- Holds motor, screw and slider of a micro linear servo on its circuit board. Datum: centre of the board's top; x across, y along, z up; mm.
- Motor can: 4.5 dia, 14.5 long; axis x -2.90, z 2.89; front face y -10.7.
- Screw: axis x 1.9, z 2.3; 1.62 journal, y -11.95 to -10.7. Gear centres must stay within 4.81 to 4.95.
- Ball bearing: 3 dia, y 9.55 to 10.55; a 1.65 collar leaves rearward.
- Slider: nut 2.8 wide, top z 3.6; foot 3.3 wide, z 0.85 to 1.65; tab 1.05 thick rises through the top. Nut ends stop at y -9.8 and 8.6. A wiper under the foot runs on two carbon tracks on the board, within x 0.12 to 3.68, y -6.13 to 8.47, and needs the space below the foot open.
- Board holes, 1.1: (-5.75,-10.85), (5.5,-10.85), (-5.6,-2.8), (-1.4,5); 0.8 screws reach z 1.9. Locating holes, 1.0: (4.2,10), (-4.2,-9).
- 12 N along y when stalled; damp air.
- 100,000 yearly.

The gear centres decide this part: motor and screw must sit in one piece. I mould it in PA6, which fills thin walls and stretches without cracking.

- **Motor:** two hoops with 0.6 mm walls and a 4.46 mm seat pull the 4.5 mm can into a cradle on the tunnel's wall. A gap under each hoop's bridge takes glue. A low wall at y 3.8 stops the can.
- **Slider:** the tunnel is 5 mm wide with 0.7 mm walls and open below, so the slider enters from there. The roof slot is 1.25 mm wide, 0.1 mm clear of each side of the tab. Upright shoulders to both sides of the screw form the stops.
- **Bearing:** it drops through a flared window, under a 2.92 mm throat, into a pocket 0.97 mm wide that grips its faces. At 12 N they see 5 MPa.
- **Screw:** the front bore is drilled to 1.65 mm as a plain bearing.
- **Board:** four bosses have 0.65 mm pilots, and two 0.85 mm pegs locate the frame.

Draft is 1 degree on most walls and none on the stops.

The model, in build123d:

```python
"""Frame."""

import math
from build123d import *

DRAFT = 1.0
LEAD_IN = 0.15
BOARD_L = 24.0
BOARD_W = 19.0
MODULE = 0.25
GEAR_TEETH = 32
PINION_TEETH = 7
CLOSE_UP = 0.035  # the hoops' stretch and the bearings' play open the centres again by as much
CENTRES = MODULE * (GEAR_TEETH + PINION_TEETH) / 2 - CLOSE_UP
AXIS_X, AXIS_Z = 1.9, 2.3
MESH_ANGLE = 7  # the motor lies this far above the screw's level
MOTOR_X = AXIS_X - CENTRES * math.cos(math.radians(MESH_ANGLE))
MOTOR_Z = AXIS_Z + CENTRES * math.sin(math.radians(MESH_ANGLE))
WALL = 0.7
TUNNEL_W, TUNNEL_H, TUNNEL_FRONT, TUNNEL_REAR = 5.0, 4.5, -11.75, 11.25
CORNER_R, EDGE_R, INSIDE_R = 0.3, 0.15, 0.2
SLOT_W, SLOT_FRONT, SLOT_REAR = 1.25, -10.6, 8.85
ROOM_W = TUNNEL_W - 2 * WALL
STOP_FRONT, STOP_REAR, STOP_GAP = -9.8, 8.6, 2.1  # shoulders on the end walls, to each side of the screw
LEDGE_X, LEDGE_H, LEDGE_FRONT, LEDGE_REAR, LEDGE_R, LEDGE_EDGE_R = 5.3, 1.3, -9.4, 11.1, 0.6, 0.35
BOSS_D, BOSS_H, BOSS_EDGE_R, PILOT_D = 2.3, 2.0, 0.25, 0.65
BOSS_X, BOSS_Y = (-5.75, 5.5), (BOSS_D - BOARD_L) / 2
FRONT_BOSSES = [(x, BOSS_Y) for x in BOSS_X]
REAR_BOSSES = [(-5.6, -2.8), (-1.4, 5.0)]
BOSSES = FRONT_BOSSES + REAR_BOSSES
BOSS_RELIEF = 0.05
PEGS, PEG_D, PEG_H = [(4.2, 10.0), (-4.2, -9.0)], 0.85, 0.6  # they set the frame over the track
HOOP_W, HOOP_WALL, HOOP_Y = 1.4, 0.6, (-9.0, -4.4)
BRIDGE_W, BRIDGE_H, BRIDGE_R, BRIDGE_BLEND = 3.0, 3.25, 0.55, 0.3  # the raised top of a hoop; its height counts from the motor's axis
GLUE_GAP_W, GLUE_GAP_R = 1.8, 0.25
RAIL_H, SADDLE_H = 1.4, 4.1  # the cradle's outer rim, and its rim on the tunnel's wall
CRADLE_FRONT, CRADLE_REAR = TUNNEL_FRONT + 0.1, HOOP_Y[1] + HOOP_W / 2
SEAT_REAR = CRADLE_REAR + EDGE_R
SEAT_GRIP = 0.04  # the hoops are this tight on the motor and draw it into the cradle, which sets the mesh
FRONT_BORE, REAR_BORE = 1.65, 2.0  # the front one is the screw's plain bearing and is drilled to size
WINDOW_W, WINDOW_T = 3.2, 1.15  # the mouth of the bearing's pocket
POCKET_GRIP, THROAT_W, THROAT_H = 0.03, 2.92, 0.5  # the pocket grips the outer ring's faces, and the ring clicks in under the throat
BEARING_D = 3.0
BEARING_W = 1.0
BEARING_Y = 9.55
TAB_L = 4.9
NUT_L = 5.8
NUT_FRONT, NUT_REAR = -TAB_L / 2, NUT_L - TAB_L / 2
MID_STROKE = (STOP_FRONT - NUT_FRONT + STOP_REAR - NUT_REAR) / 2
MOTOR_D = 4.5
MOTOR_L = 14.5
MOTOR_Y = -10.7
DOWN = (Align.CENTER, Align.CENTER, Align.MAX)


def across(y):
    """A sketch plane across the screw at y: x to the right, z up; it extrudes toward -y."""
    return Plane.XZ.offset(-y)


def span(x0, x1, y0, y1, radius=0):
    """A rectangle between two x and two y."""
    with BuildSketch() as outline:
        with Locations(((x0 + x1) / 2, (y0 + y1) / 2)):
            if radius:
                RectangleRounded(x1 - x0, y1 - y0, radius)
            else:
                Rectangle(x1 - x0, y1 - y0)
    return outline.sketch


def tunnel_room():
    """The slider's room, the hollow of the ledge and the slot."""
    with BuildPart() as room:
        extrude(span(AXIS_X - ROOM_W / 2, AXIS_X + ROOM_W / 2, SLOT_FRONT, SLOT_REAR), TUNNEL_H - WALL, taper=DRAFT)
        fillet(room.edges().group_by(Axis.Z)[-1].filter_by(Axis.Y), CORNER_R)
        for y0, y1 in ((TUNNEL_FRONT, STOP_FRONT), (STOP_REAR, TUNNEL_REAR)):  # the stops' faces are upright
            extrude(span(AXIS_X - ROOM_W, AXIS_X + ROOM_W, y0, y1), TUNNEL_H, mode=Mode.SUBTRACT)
        extrude(span(AXIS_X - STOP_GAP / 2, AXIS_X + STOP_GAP / 2, SLOT_FRONT, SLOT_REAR, INSIDE_R), TUNNEL_H - WALL, taper=DRAFT)
        extrude(span(AXIS_X, LEDGE_X - WALL, LEDGE_FRONT + WALL, SLOT_REAR - WALL, INSIDE_R), LEDGE_H - WALL, taper=DRAFT)
        with BuildSketch(Plane.XY.offset(TUNNEL_H)):
            shrunk = TUNNEL_H * math.tan(math.radians(DRAFT)) + 0.05
            add(span(AXIS_X - SLOT_W / 2, AXIS_X + SLOT_W / 2, SLOT_FRONT + shrunk, SLOT_REAR - shrunk, EDGE_R))
        extrude(amount=-WALL, taper=-DRAFT)
    return room.part


def led_in_bore(place, d, mouth, end):
    """A bore along the place's z that ends at end. It begins at z = 0, wider by the lead-in, and narrows to d at mouth."""
    r = d / 2
    with BuildPart() as bore:
        with BuildSketch(Plane.XZ):
            Polygon((0, 0), (r + LEAD_IN, 0), *([(r + LEAD_IN, mouth)] if mouth else []), (r, mouth + 1.5 * LEAD_IN), (r, end), (0, end), align=None)
        revolve(axis=Axis.Z)
    return place * bore.part


def motor_seat(front=-BOARD_L / 2):
    """The bore through the cradle and both hoops, with its lead-in and the glue gap under the bridges."""
    with BuildPart() as seat:
        add(led_in_bore(Plane((MOTOR_X, front, MOTOR_Z), z_dir=(0, 1, 0)), MOTOR_D - SEAT_GRIP, HOOP_Y[0] - HOOP_W / 2 - front, SEAT_REAR - front))
        with BuildSketch(across(SEAT_REAR)):
            with Locations((MOTOR_X, MOTOR_Z)):
                RectangleRounded(GLUE_GAP_W, BRIDGE_H - HOOP_WALL, GLUE_GAP_R, align=(Align.CENTER, Align.MIN))
        extrude(amount=SEAT_REAR - front)
    return seat.part


def screw_bore(d, way, outside=0):
    """The bore through the front (-1) or rear (1) wall, from so far outside the frame."""
    face = TUNNEL_REAR if way > 0 else TUNNEL_FRONT
    start = face + way * outside
    return led_in_bore(Plane((AXIS_X, start, AXIS_Z), z_dir=(0, -way, 0)), d, outside, abs(start - MID_STROKE))


def pilot_holes():
    return [led_in_bore(Location(at), PILOT_D, 0, BOSS_H) for at in BOSSES]


def funnel(neck, mouth, bottom, knee, top):
    """The corners of a slot that is straight up to its knee and flares from there."""
    return [(neck / 2, bottom), (neck / 2, knee), (mouth / 2, top), (-mouth / 2, top), (-neck / 2, knee), (-neck / 2, bottom)]


def bearing_pocket():
    """The seat of the 681 bearing, under a throat and a flared mouth."""
    middle, grip, top = BEARING_Y + BEARING_W / 2, BEARING_W - POCKET_GRIP, TUNNEL_H - AXIS_Z
    with BuildPart() as pocket:
        with BuildSketch(across(middle)):
            with Locations((AXIS_X, AXIS_Z)):
                Circle(BEARING_D / 2)
                Polygon(*funnel(THROAT_W, WINDOW_W, 0, THROAT_H, top), align=None)
        extrude(amount=WINDOW_T, both=True)
        with BuildSketch(Plane.YZ.offset(AXIS_X)):
            with Locations((middle, AXIS_Z)):
                Polygon(*funnel(grip, WINDOW_T, -AXIS_Z, BEARING_D / 2, top), align=None)
        extrude(amount=WINDOW_W, both=True, mode=Mode.INTERSECT)
    return pocket.part


def make_hoop():
    outer = MOTOR_D / 2 + HOOP_WALL
    lean = MOTOR_Z * math.tan(math.radians(DRAFT))
    with BuildPart() as hoop:
        with BuildSketch(Plane.XZ) as side:
            with BuildLine():
                arc = CenterArc((MOTOR_X, MOTOR_Z), outer, DRAFT, 180 - 2 * DRAFT)
                Polyline(arc @ 1, (MOTOR_X - outer - lean, 0), (MOTOR_X + outer, 0), arc @ 0)
            make_face()
            with Locations((MOTOR_X, MOTOR_Z)):
                Trapezoid(BRIDGE_W + 0.4, BRIDGE_H, 86, align=(Align.CENTER, Align.MIN))
            fillet(side.vertices().group_by(Axis.Y)[-2], BRIDGE_BLEND)
            fillet(side.vertices().group_by(Axis.Y)[-1], BRIDGE_R)
        extrude(amount=HOOP_W, both=True)
        extrude(span(-BOARD_W, BOARD_W, -HOOP_W / 2 - lean, HOOP_W / 2 + lean), 2 * TUNNEL_H, taper=DRAFT, mode=Mode.INTERSECT)
        fillet(hoop.edges().filter_by(lambda e: e.center().Z > 0.1 and abs(e.center().Y) > HOOP_W / 4), EDGE_R)
    return hoop.part


front_bore = FRONT_BORE

left, right = AXIS_X - TUNNEL_W / 2, AXIS_X + TUNNEL_W / 2
rail_x, stop_y = MOTOR_X - MOTOR_D / 2 - HOOP_WALL + 0.1, MOTOR_Y + MOTOR_L
with BuildPart() as frame:
    # tunnel and ledge
    extrude(span(left, right, TUNNEL_FRONT, TUNNEL_REAR, CORNER_R), TUNNEL_H, taper=DRAFT)
    fillet(frame.edges().group_by(Axis.Z)[-1], EDGE_R)
    with BuildPart() as ledge:
        extrude(span(AXIS_X, LEDGE_X, LEDGE_FRONT, LEDGE_REAR, LEDGE_R), LEDGE_H, taper=DRAFT)
        fillet(ledge.edges().group_by(Axis.Z)[-1], LEDGE_EDGE_R)
    fillet(frame.edges().filter_by(Axis.Y).filter_by_position(Axis.Z, LEDGE_H - 0.01, LEDGE_H + 0.01).sort_by(Axis.X)[0], INSIDE_R)
    # motor cradle: trough, saddle on the tunnel's wall, side rail, rear stop and two hoops
    extrude(span(rail_x, left + WALL / 2, CRADLE_FRONT, CRADLE_REAR), RAIL_H, taper=DRAFT)
    extrude(span(MOTOR_X + MOTOR_D / 4, left + WALL / 2, CRADLE_FRONT, CRADLE_REAR), SADDLE_H, taper=DRAFT)
    extrude(span(rail_x, rail_x + WALL, BOSS_Y, REAR_BOSSES[0][1]), RAIL_H, taper=DRAFT)
    extrude(span(MOTOR_X, left + WALL / 2, stop_y, stop_y + WALL), RAIL_H, taper=DRAFT)
    with Locations(*[(0, y) for y in HOOP_Y]):
        add(make_hoop())
    # screw bosses
    with BuildPart() as bosses:
        with BuildSketch():
            with Locations(*BOSSES):
                Circle(BOSS_D / 2)
            add(span(right - WALL, BOSS_X[1], CRADLE_FRONT, BOSS_Y + BOSS_D / 2 - 0.1))
        extrude(amount=BOSS_H, taper=DRAFT)
        fillet(bosses.edges().group_by(Axis.Z)[-1], BOSS_EDGE_R)
    add(pilot_holes(), mode=Mode.SUBTRACT)
    with Locations(*PEGS):
        Cone(PEG_D / 2 - 0.05, PEG_D / 2, PEG_H, align=DOWN)
    add(tunnel_room(), mode=Mode.SUBTRACT)
    add(motor_seat(), mode=Mode.SUBTRACT)
    with BuildSketch(across(REAR_BOSSES[0][1] + BOSS_D)):  # the boss behind the hoops clears the can
        with Locations((MOTOR_X, MOTOR_Z)):
            Circle(MOTOR_D / 2 + BOSS_RELIEF)
    extrude(amount=REAR_BOSSES[0][1] + BOSS_D - SEAT_REAR, mode=Mode.SUBTRACT)
    add(bearing_pocket(), mode=Mode.SUBTRACT)
    add([screw_bore(front_bore, -1), screw_bore(REAR_BORE, 1)], mode=Mode.SUBTRACT)

result = frame.part
```
